A stop button sits in a small steel box on a chipper's hopper roof. The box is open at the back, and this part closes it and lets the cable out.

- The open back is 54 mm wide and 54 mm long. It rises from the roof at 61.7 degrees, leaning over the box.
- Datum: the line where that opening meets the roof.
- The roof has two 4.5 mm holes for M4 screws, 36 mm apart, 14.7 mm behind the datum.
- The 6 mm cable leaves through a bought gland with an M12 thread and a lock nut.

It must come off for wiring with the box in place. The only load is a tug on the cable; rain and chips reach it. Yearly need: 2,000.

One fold is enough here: a foot that lies on the roof and a wall that covers the opening. The lid is 1.5 mm S235, laser cut, folded by 61.7 degrees with a 3 mm inside radius, and powder coated.

Both parts are 54 mm wide, level with the box's sides. The foot is 20 mm long up to the fold and points away from the box, so its two M4 screws can be reached with the box in place. Its free corners are rounded to 4 mm. The wall ends at the opening's upper edge, 54 mm from the datum.

The gland's hole is 12.2 mm across and 26 mm up the slope, near the middle of the wall, which leaves room for the lock nut inside. Lid, gland and cable come away together.

The model, in CadQuery:

```python
"""Box lid.

The origin lies on the roof where the fold begins, LID_SETBACK (2.7 mm) behind the datum; x points toward the box, z away from the roof.
"""

from math import atan2, cos, degrees, radians, sin, tan
import cadquery as cq

SHEET = 1.5
SHEET_R = 3  # inside radius of a bend in sheet
M4_CLEAR = 4.5
BOX_W, BOX_H, BOX_L, BOX_HEEL, BOX_OUT, BOX_TILT = 54, 44, 58, 75, 33, 10
LID_FOOT, LID_PITCH, GLAND_D, GLAND_AT = 20, 36, 12, 26  # the button box's lid

BEND = SHEET_R + SHEET
BOX_SOLE = (BOX_HEEL - BOX_OUT) / cos(radians(BOX_TILT))
BOX_BACK = cq.Vector(BOX_HEEL - BOX_L, BOX_H + BOX_SOLE * sin(radians(BOX_TILT)))
LID_ANGLE = degrees(atan2(BOX_BACK.y, BOX_BACK.x)) - BOX_TILT
LID_SETBACK = BEND * tan(radians(LID_ANGLE / 2))
LID_HOLES = [(-LID_FOOT + 8, y) for y in (-LID_PITCH / 2, LID_PITCH / 2)]

half = BOX_W / 2
wall_length = BOX_BACK.Length - LID_SETBACK
run, rise = cos(radians(LID_ANGLE)), sin(radians(LID_ANGLE))
bend_end = (BEND * rise, BEND * (1 - run))  # x and z on the outside of the bend

# closes the back of the button's box
lid = (
    cq.Workplane("XZ")
    .moveTo(-LID_FOOT, 0)
    .lineTo(0, 0)
    .tangentArcPoint(bend_end, relative=False)
    .polarLine(wall_length, LID_ANGLE)
    .polarLine(SHEET, LID_ANGLE + 90)
    .polarLine(wall_length, LID_ANGLE + 180)
    .tangentArcPoint((0, SHEET), relative=False)
    .lineTo(-LID_FOOT, SHEET)
    .close()
    .extrude(half, both=True)
    .edges("|Z")
    .fillet(4)
)

foot_holes = cq.Workplane("XY").pushPoints(LID_HOLES).circle(M4_CLEAR / 2).extrude(SHEET)

wall = cq.Plane(origin=(bend_end[0], 0, bend_end[1]), xDir=(0, -1, 0), normal=(-rise, 0, run))
gland_hole = (
    cq.Workplane(wall)
    .center(0, GLAND_AT - LID_SETBACK)
    .circle((GLAND_D + 0.2) / 2)
    .extrude(SHEET)
)

result = lid.cut(foot_holes).cut(gland_hole)
```
